A pair of thrust bearings sits in an end block with its outer ring, 26 mm across, standing 3 mm proud. Something must clamp that ring home against 686 N of screw thrust, even when the pair is at the narrow end of its tolerance.

From the block's face and the screw's axis:

- Threads: four M3 in the block, 8 mm deep, on a 23 mm square.
- Turning parts: the inner ring, 15 mm across, and the screw's neck, 13 mm, which ends 10 mm from the block, where the 16 mm thread begins. Neither they nor the seal may be touched.
- Room: the frame's floor lies 17.5 mm below the axis. A moving carriage passes with 19 mm free to each side, and its screw heads come within 16 mm of the block when the bumpers are first touched. The bumpers need at least 5 mm more.
- Quantity: 500 a year.

The clamp must press on the ring and on nothing else. I sink a 26.05 mm pilot 2.3 mm deep, so that with the ring 3 mm proud the piece stands 0.7 mm off the block and the screws pull on the bearing. The narrowest pair sets that depth: each bearing may be 0.25 mm narrow, the ring then stands 3 - 2 x 0.25 = 2.5 mm proud, and with a pilot 2.5 mm deep the piece would land on the block without clamping it. At 2.3 mm that pair keeps a gap of 0.2 mm. A 22 mm relief, 0.5 mm deeper, clears seal and inner ring, and a 15 mm bore leaves 1 mm round the neck.

A 33 mm square holds the four screws close round the ring, 1 mm above the floor and 2.5 mm inside the carriage's passage. At 8.5 mm thick it reaches 9.2 mm from the block, 0.8 mm short of the screw's thread, so the bumpers can give 6.8 mm. The M3 heads are sunk 3 mm, with 5.5 mm of metal under them. Thrust adds 686 / 4 = 172 N a screw, small beside a preload of about 0.8 / (0.2 x 0.003) = 1,300 N.

It is milled from 6061-T6 flat bar. The recess depth is cut in one set-up with the bearing side, because that depth sets the gap.

CAD program (build123d, mm):

```python
"""Bearing retainer. Clamps the thrust bearings' outer rings; x = 0 on the face toward the drive block"""

from build123d import *

LENGTH = 516
AXIS_Z = 22  # ball screw
CLEARANCE = {3: 3.4, 4: 4.5}
COUNTERBORE = {3: 6.2, 4: 8}
DRIVE_T = 18
DRIVE_X = LENGTH - DRIVE_T
RING_EDGE = 0.3
THRUST_X = DRIVE_X - 3  # shoulder before the pair
SHAFT_ROOM = 22  # inside the outer rings' shoulders
RETAINER_GAP = 0.7  # it stands off the drive block, so that its screws clamp even the narrowest pair of outer rings
RETAINER_X = DRIVE_X - RETAINER_GAP
RETAINER_W, RETAINER_T, RETAINER_R = 33, 8.5, 3.5  # square; the carriage's recess passes over it as the bumpers give
RETAINER_SCREWS = (23, 23)
RETAINER_GRIP = 5.5
RETAINER_BORE, RETAINER_RELIEF = 15, 0.5  # round the screw's neck; the relief clears seal and inner ring
RETAINER_PILOT = 26.05  # over the outer ring
HIGH = (Align.CENTER, Align.CENTER, Align.MAX)
DRIVE_WAY, IDLE_WAY = (1, 0, 0), (-1, 0, 0)


def four(size, centre=(0, 0)):
    """The corners of a rectangle."""
    return [(centre[0] + u * size[0] / 2, centre[1] + v * size[1] / 2) for u in (-1, 1) for v in (-1, 1)]


ON_AXIS = (0, AXIS_Z)


def facing(way, points):
    """Places on a face that looks that way."""
    return Locations(*[Plane(origin=point, z_dir=way).location for point in points])


def on_end(way, x, points):
    return facing(way, [(x, y, z) for y, z in points])


def bore(d, depth, lead_in=0):
    Cylinder(d / 2, depth, align=HIGH, mode=Mode.SUBTRACT)
    if lead_in:
        Cone(d / 2, d / 2 + lead_in, lead_in, align=HIGH, mode=Mode.SUBTRACT)


def counterbored(d, thickness, grip, hole=None):
    bore(hole or CLEARANCE[d], thickness)
    bore(COUNTERBORE[d], thickness - grip)


def both_sides(half):
    """A symmetric outline from its right half: corners (y, z, radius), anticlockwise."""
    return half + [(-y, z, r) for y, z, r in reversed(half)]


def section(corners, x=0):
    """An outline across the table, with its corners rounded."""
    with BuildSketch(Plane.YZ.offset(x)) as outline:
        Polygon(*[corner[:2] for corner in corners], align=None)
        for radius in sorted({r for _, _, r in corners if r}):
            fillet([outline.vertices().sort_by_distance((y, z))[0] for y, z, r in corners if r == radius], radius)
    return outline.sketch


def retainer_outline():
    return both_sides([(RETAINER_W / 2, AXIS_Z + way * RETAINER_W / 2, RETAINER_R) for way in (-1, 1)])


with BuildPart() as retainer:
    extrude(section(retainer_outline()), amount=RETAINER_T, dir=IDLE_WAY)
    with on_end(DRIVE_WAY, 0, [ON_AXIS]):
        bore(RETAINER_PILOT, RETAINER_X - THRUST_X, RING_EDGE)
        bore(SHAFT_ROOM, RETAINER_X - THRUST_X + RETAINER_RELIEF)
        bore(RETAINER_BORE, RETAINER_T)
    with on_end(IDLE_WAY, -RETAINER_T, four(RETAINER_SCREWS, ON_AXIS)):
        counterbored(3, RETAINER_T, RETAINER_GRIP)

result = retainer.part
```
